Closes the underside of a pump's base and carries the lower bearing. Heights in mm above the base's seat for it.

- Base: bore 43 on the shaft's axis; four M3 threads on a 54 circle; below the seat, a recess 66 across and 6 deep that must hold the cap.
- Bearing mount: a cup of 23.7 diameter from 33 to 42, with two O-rings of 1.5 cord that need a 24 bore. A third O-ring of 1.5 cord lies under it, to be squeezed 10%.
- Downward push of the bearing spring: 40 N.
- Shaft end at 28, with an 11 mm nut from 29 up, spinning at 60,600 rpm.
- Motor leads come down between the cap and the bore, from above the bearing mount to a hole in the bore's wall at 20 to 32, and need 5 mm.
- Low vacuum inside, air outside; no trapped gas.
- A workshop must get it out again, though its seal sticks.
- 2,000 a year.

The bearing seat must run true to the base's bore, 30 mm below it. Turning the seat and the locating spigot in one chucking from 6061-T6 bar achieves that.

The spigot is 42.96 mm across and 16 high, with a groove that squeezes a 2 mm cord to 1.55. Above it the cap narrows to a 29 mm post, which leaves 7 mm round it for the leads.

The post's 24 mm seat has a floor at 31.65. That leaves 1.35 mm under the mount for the third O-ring, so rubber takes the spring's push. A 14 mm well clears the nut by 1.5 mm and the shaft's end by 2. A 3 mm cross hole lets the well empty. It does not reach the gaps that the mount's three O-rings shut off against the seat, so two more holes go through the post's wall. One of 1 mm at 38.6 opens between the two O-rings round the mount. One of 2 mm at 33 spans the outer edge of the third O-ring and empties both the gap above it and the corner below; a 1 mm hole at 34.5 would miss that corner. Their inner edges are broken by 0.2 and brushed round to spare the O-rings.

The plate is 64 mm across and 5.5 thick, so it lies wholly in the recess with its screw heads sunk. Two M4 holes let the workshop push the cap out against the seat.

CAD program (OpenSCAD, mm):

```openscad
// Bottom cap.

$fn = 192;
eps = 0.01;

EDGE = 0.5;
LEAD_R = 0.7;  // taper round the post's upper end
LEAD_Z = 2;
CLEAR = 3.4;  // M3
COUNTERBORE = [6.5, 3.2];  // M3: diameter, depth
GLAND = [2.65, 1.55];  // cord of 2: groove width, squeezed height
DAMPER = [2, 1.35];  // the same for the cords of 1.5 that carry the bearings, squeezed by 10% only
CAP_SEAT_Z = 6;
CAP_BORE_R = 21.5;
NEST_LEAD = 0.3;
LOWER_BEARING_Z = 42;
BEARING_W = 6;
SHIM_T = 0.5;
SPRING_H = 1;
LOWER_SEAT_R = 12;
CUP_FLOOR = 1.5;
CUP_H = CUP_FLOOR + SHIM_T + SPRING_H + BEARING_W;
LOWER_MOUNT_Z = LOWER_BEARING_Z + BEARING_W - CUP_H;
SHAFT_Z = 34;
CAP_R = 32;
CAP_T = 5.5;
CAP_SPIGOT_H = 16;
CAP_SEAL_Z = 4.5;
CAP_SCREWS = 4;
CAP_SCREW_R = 27;
CAP_POST_R = 14.5;
CAP_WELL_R = 7;
CAP_VENT_D = 3;
SEAT_VENTS = [[33, 2], [38.6, 1]];  // height, diameter: they empty the gaps between the mount's O-rings
SEAT_VENT_EDGE = 0.2;  // broken inside, then brushed round
CAP_JACKS = [45, 225];  // two M4 push the cap out
CAP_H = LOWER_MOUNT_Z + CUP_H - CAP_SEAT_Z;
CAP_FLOOR = LOWER_MOUNT_Z - DAMPER[1] - CAP_SEAT_Z;
CAP_WELL_Z = SHAFT_Z - 2 - CAP_SEAT_Z;
CAP_VENT_Z = (CAP_FLOOR + CAP_WELL_Z) / 2;
CAP_OUTSIDE = [
    [CAP_POST_R - LEAD_R, CAP_H], [CAP_POST_R, CAP_H - LEAD_Z],
    [CAP_POST_R, CAP_SPIGOT_H], [CAP_BORE_R - EDGE, CAP_SPIGOT_H],
    [CAP_BORE_R - 0.02, CAP_SPIGOT_H - 1], [CAP_BORE_R - 0.02, 0],
    [CAP_R, 0], [CAP_R, -CAP_T]
];
CAP_INSIDE = [
    [LOWER_SEAT_R + NEST_LEAD, CAP_H], [LOWER_SEAT_R, CAP_H - 0.8],
    [LOWER_SEAT_R, CAP_FLOOR], [CAP_WELL_R, CAP_FLOOR],
    [CAP_WELL_R, CAP_WELL_Z]
];

function reversed(points) = [for (i = [len(points) - 1 : -1 : 0]) points[i]];

module polar(r, angle, z = 0) {
    rotate([0, 0, angle]) translate([r, 0, z]) children();
}

module turned(section) {
    rotate_extrude() polygon(section);
}

module ring(inner, outer, low, high) {
    turned([[inner, low], [outer, low], [outer, high], [inner, high]]);
}

// The groove of an O-ring that presses outward in a bore.
module seal_groove(bore_r, z, gland) {
    ring(bore_r - gland[1], bore_r + 1, z - gland[0] / 2, z + gland[0] / 2);
}

module cap() {
    difference() {
        turned(concat(CAP_OUTSIDE, [[0, -CAP_T], [0, CAP_WELL_Z]], reversed(CAP_INSIDE)));

        seal_groove(CAP_BORE_R, CAP_SEAL_Z, GLAND);

        translate([0, 0, CAP_VENT_Z]) rotate([0, -90, 0])
            cylinder(d = CAP_VENT_D, h = CAP_R);

        for (vent = SEAT_VENTS)
            translate([0, 0, vent[0]]) rotate([0, -90, 0]) {
                mouth_r = vent[1] / 2 + 1.5 * SEAT_VENT_EDGE;
                cylinder(d = vent[1], h = CAP_R);
                translate([0, 0, LOWER_SEAT_R - SEAT_VENT_EDGE / 2])
                    cylinder(r1 = mouth_r, r2 = 0, h = mouth_r);
            }

        for (angle = CAP_JACKS)
            polar(CAP_SCREW_R, angle, -CAP_T - eps)
                cylinder(d = 4, h = CAP_T + 2 * eps);

        for (i = [0 : CAP_SCREWS - 1])
            polar(CAP_SCREW_R, i * 360 / CAP_SCREWS, -CAP_T - eps) {
                cylinder(d = CLEAR, h = CAP_T + 2 * eps);
                cylinder(d = COUNTERBORE[0], h = COUNTERBORE[1] + eps);
            }
    }
}

cap();
```
